We need the strip that closes the rear part of a lengthwise seam on a helium hull. Two panels of 0.22 mm coated fabric meet there edge to edge, with nothing behind the joint but a cap aft of station 4983. Until the gas swells them the panels are flat across, and the seam is a shallow ridge: each panel falls away from it by 7.5 degrees.

Stations run from the nose tip. The seam lies 622 mm from the hull's axis at station 2500, 560 mm at 3220, 406 mm at 4186, 226 mm at 4836 and 90 mm at 4990, where the panels end. The strip on the front part ends at 2515, and yours must overlap it by 15 mm.

The gas is at 150 Pa, so the joint carries up to 93 N for each metre of its length. It must hold helium, and every gram costs lift. There are twelve such seams on a ship, so 60 strips a year.

The joint has to be gas-tight and light, and the load is tiny. I use coated fabric, which welds to the panels' own coating, and laser-cut it flat.

The strip is 16 mm wide, so each panel gets 8 mm of weld. At 93 N/m that is 0.093 / 8 = 0.012 MPa on the weld. The cloth is 0.15 mm thick and sees 0.093 / 0.15 = 0.6 MPa, so nothing asks for more.

It starts at station 2500, which gives the 15 mm overlap, and stops flush with the panel ends at 4990. That is about 2.59 m measured along the curve. The shape is a plain strip with straight edges. The model bends it only along its length and leaves it flat across, so its edges stand 8 x tan 7.5° = 1.05 mm off the panels. The real strip must be pressed down onto both panels as it is welded, or the 8 mm of weld isn't there. Cloth this thin folds that far by itself, so it can still be cut flat and needs no forming beforehand.

The model, in build123d:

```python
"""Aft seam tape."""

from functools import cache
from math import atan2, cos, degrees, hypot, pi, radians, sin, sqrt
from build123d import *

HULL_ARCS = [(230, 60), (390, 40), (860, 25), (2200, 13), (5600, 0),  # tangent arcs: radius, slope at the end
             (10000, -7), (14000, -11), (4300, -20), (300, -45)]
GORES = 24  # cut flat; fabric stretches less than film, so two gores, taped inside, lie between two outer tapes
TAPE_W, TAPE_T = 16, 0.15
SPLICE_X = 2500
CAP_R = 90


def hull_arcs(profile):
    """Each arc of the meridian as centre x, centre r, radius, first slope, last slope. The last arc closes the tail."""
    x, r, first, arcs = 0, 0, 90, []
    for radius, last in [*profile, (None, -90)]:
        a, b = radians(first), radians(last)
        radius = radius or r / cos(a)
        cx, cr = x + radius * sin(a), r - radius * cos(a)
        arcs.append((cx, cr, radius, first, last))
        x, r, first = cx - radius * sin(b), cr + radius * cos(b), last
    return tuple(arcs)


ARCS = hull_arcs(HULL_ARCS)
NOSE_R, TAIL_R = ARCS[0][2], ARCS[-1][2]
LENGTH = ARCS[-1][0] + TAIL_R


def scaled_arcs(factor):
    """The arcs of a meridian that lies so many times as far from the axis."""
    profile = []
    for _, _, radius, *slopes in ARCS[:-1]:
        a, b = map(radians, slopes)
        first, last = (atan2(factor * sin(slope), cos(slope)) for slope in (a, b))
        chord = radius * hypot(sin(a) - sin(b), factor * (cos(a) - cos(b)))
        profile.append((chord / 2 / sin((first - last) / 2), degrees(last)))
    return hull_arcs(profile)


SEAM_ARCS = scaled_arcs(pi / GORES / sin(pi / GORES))


def end_stations(r):
    """The two stations at which the hull has this small radius."""
    return NOSE_R - sqrt(NOSE_R**2 - r**2), LENGTH - TAIL_R + sqrt(TAIL_R**2 - r**2)


@cache
def meridian(offset, arcs):
    """Half the hull's long section, grown by offset."""
    with BuildSketch() as section:
        with BuildLine():
            for cx, cr, radius, first, last in arcs:
                CenterArc((cx, cr), radius + offset, 90 + first, last - first)
            Line((cx + radius + offset, 0), (-offset, 0))
        make_face()
    return section.sketch


def layer(inner, outer, x0, x1, arcs=ARCS):
    """The section of a layer on the hull between two stations; with no inner face it reaches the axis."""
    with BuildSketch() as section:
        add(meridian(outer, arcs))
        if inner is not None:
            add(meridian(inner, arcs), mode=Mode.SUBTRACT)
        with Locations((x0, 0)):
            Rectangle(x1 - x0, LENGTH, align=(Align.MIN, Align.CENTER), mode=Mode.INTERSECT)
    return section.sketch


PANEL_ENDS = end_stations(CAP_R)
AFT_TAPE = (SPLICE_X, PANEL_ENDS[1])


def tape(x0, x1, width=TAPE_W, thickness=TAPE_T, arcs=SEAM_ARCS, inner=0):
    """A flat strip that follows the top of the hull between two stations."""
    with BuildPart() as strip:
        with BuildSketch(Plane.XZ):
            add(layer(inner, inner + thickness, x0, x1, arcs))
        extrude(amount=width / 2, both=True)
    return strip.part


result = tape(*AFT_TAPE)
```
